- Guides one long side of a filled bag on a gripper, and slides in or out to suit the bag's width.
- Datum: the middle guide rod's axis; y along the bag, z up, mm.
- Three Ø18 rods end on its back at y 0 and ±190, z 0, each tapped M8.
- Six Ø12 tines run through its plane at y ±50, ±150 and ±250, z −83. The plate travels 154 along them and must not touch.
- The bag is 600 long and 75 to 150 high, and rests on the tines. It rubs on the plate and must not tear.
- Behind it stands a beam reaching up to z 17.
- Fitted from the front, after the tines and rods.
- Dust from cement, feed or flour; 120 a year.

A bag slides along this plate all day, so it is 4 mm stainless 304, cut by laser, brushed until the edges are round, and passivated. It needs no coating that could wear into the product.

It is 588 long, close to the bag's length, and over its middle 426 mm it reaches 97 to 110 mm above the tines' tops, so a low bag can't roll over it there.

Six teeth, 26 wide, come down over the tines. Each has a shallow round notch of 7.5 mm radius, 1.5 mm clear of the tine, and open below so that the plate can be fitted after the tines. The teeth keep the bag from squeezing under the plate beside each tine; between them the edge is cut up in arcs. The four bottom corners of each tooth lie 3 mm below the tines' tops, where a sagging bag rubs on them and could tear on a point. Brushing only dulls a point, so all 24 are rounded to a 2 mm radius in the laser's outline. Three 9 mm holes take the rods' screws. There is a window near each end.

The part in CadQuery (millimetres):

```python
"""Side plate, lying flat on its front: the brief's y runs along x here, and its z along y."""

import cadquery as cq

CLEARANCE = {4: 4.5, 5: 5.5, 6: 6.6, 8: 9}
CROSSBAR_Z = -145
TINE_PITCH = 100
TINE_COUNT = 6
TINE_Z = -228
TINE_Y = [TINE_PITCH * (k - (TINE_COUNT - 1) / 2) for k in range(TINE_COUNT)]
ROD_Y = 190
SIDE_T = 4
SIDE_EDGE = [(27, 33), (42, 20), (147, 20), (156, 33), (213, 33), (256, 5), (294, -10), (294, -40), (277, -47), (263, -80)]
SIDE_TOOTH_W, SIDE_SCALLOP_Z, SIDE_NOTCH_R, SIDE_WINDOW = 26, -44, 7.5, (256, -23, 24, 28, 9)

ROD_PLACES = [(y, 0) for y in (-ROD_Y, 0, ROD_Y)]


def side_plate_outline():
    foot = SIDE_EDGE[-1][1]
    points = [(-y, z) for y, z in reversed(SIDE_EDGE)] + SIDE_EDGE
    outline = cq.Workplane("XY").moveTo(*points[0])
    for p in points[1:]:
        outline = outline.lineTo(*p)
    # back along the teeth, from right to left
    for a, b in reversed(list(zip(TINE_Y, TINE_Y[1:]))):
        outline = outline.lineTo(b - SIDE_TOOTH_W / 2, foot).threePointArc(
            ((a + b) / 2, SIDE_SCALLOP_Z), (a + SIDE_TOOTH_W / 2, foot)
        )
    return outline.close()


def make_side_plate():
    x, z, w, h, r = SIDE_WINDOW
    notches = (
        cq.Workplane("XY")
        .pushPoints([(y, TINE_Z - CROSSBAR_Z) for y in TINE_Y])
        .circle(SIDE_NOTCH_R)
        .extrude(SIDE_T)
    )
    windows = (
        cq.Workplane("XY")
        .pushPoints([(x, z), (-x, z)])
        .rect(w, h)
        .extrude(SIDE_T)
        .edges("|Z")
        .fillet(r)
    )
    rods = cq.Workplane("XY").pushPoints(ROD_PLACES).circle(CLEARANCE[8] / 2).extrude(SIDE_T)

    plate = side_plate_outline().extrude(SIDE_T)
    plate = plate.edges("|Z").edges("not <Y").fillet(6)
    plate = plate.cut(notches)
    plate = plate.edges("|Z").edges("<Y").fillet(2)  # the teeth's bottom corners, where a sagging bag rubs
    return plate.cut(windows).cut(rods)


result = make_side_plate()
```
